The robot's battery lies on a steel deck, held down by two straps across it. It could still slide lengthwise under them. Design a small stop: two go at the front end and one at the rear, 600 a year in all.

Datum: the battery's end face and the deck's top.

The battery is 164 mm long, 85 mm high and weighs 5.6 kg; its end faces are flat. The deck is 10 mm thick, may be drilled and tapped, and goes on for 26 mm beyond each end of the battery. If the robot runs into a table at 0.59 m/s and halts within 10 mm, the battery pushes with about 100 N. Count all of that on one stop. The dealer takes the rear one off, from above, to slide the battery out. Damp from mopping is possible.

A small angle does it: one leg up against the battery, one foot on the deck pointing away from it. I laser-cut it from 2.5 mm steel sheet, fold it once and zinc it against the damp.

It is 20 mm wide. The leg stands 22 mm high, which is plenty to catch a flat face, and the foot is 22 mm long, inside the 26 mm of free deck.

The worst push is 100 N at the top of the leg, about 21 mm above the middle of the foot. The weakest section is across the screw hole, where 14.5 mm of width is left. There 2.1 N m on 15.1 mm³ makes 139 MPa, just within the sheet's yield strength of at least 140 MPa. A flat battery face will push lower down than that.

A 5.5 mm hole lies 15 mm from the battery's face, so a key reaches the M5 screw straight from above with the battery in place.

CAD program (CadQuery, mm):

```python
"""Battery stop."""

import cadquery as cq

CLEAR = {3: 3.4, 4: 4.5, 5: 5.5, 6: 6.6, 8: 9}  # ISO 273 clearance holes
STRAP_W = 20
STRAP_T = 2.5
STRAP_FOOT = 22
BATTERY_STOP_H = 22

STOP_HOLE = STRAP_FOOT - 7


def angle_bracket(t, width, foot, height):
    """An upright leg whose outer face lies on y = 0, and a foot toward +y on z = 0."""
    return (
        cq.Workplane("YZ")
        .polyline([(0, 0), (foot, 0), (foot, t), (t, t), (t, height), (0, height)])
        .close()
        .extrude(width / 2, both=True)
        .edges("|X and <Y and <Z")
        .fillet(2 * t)
        .edges(cq.selectors.NearestToPointSelector((0, t, t)))
        .fillet(t)
    )


stop = (
    angle_bracket(STRAP_T, STRAP_W, STRAP_FOOT, BATTERY_STOP_H)
    .faces("<Z")
    .workplane(origin=(0, STOP_HOLE, 0))
    .hole(CLEAR[5])
)

result = stop
```
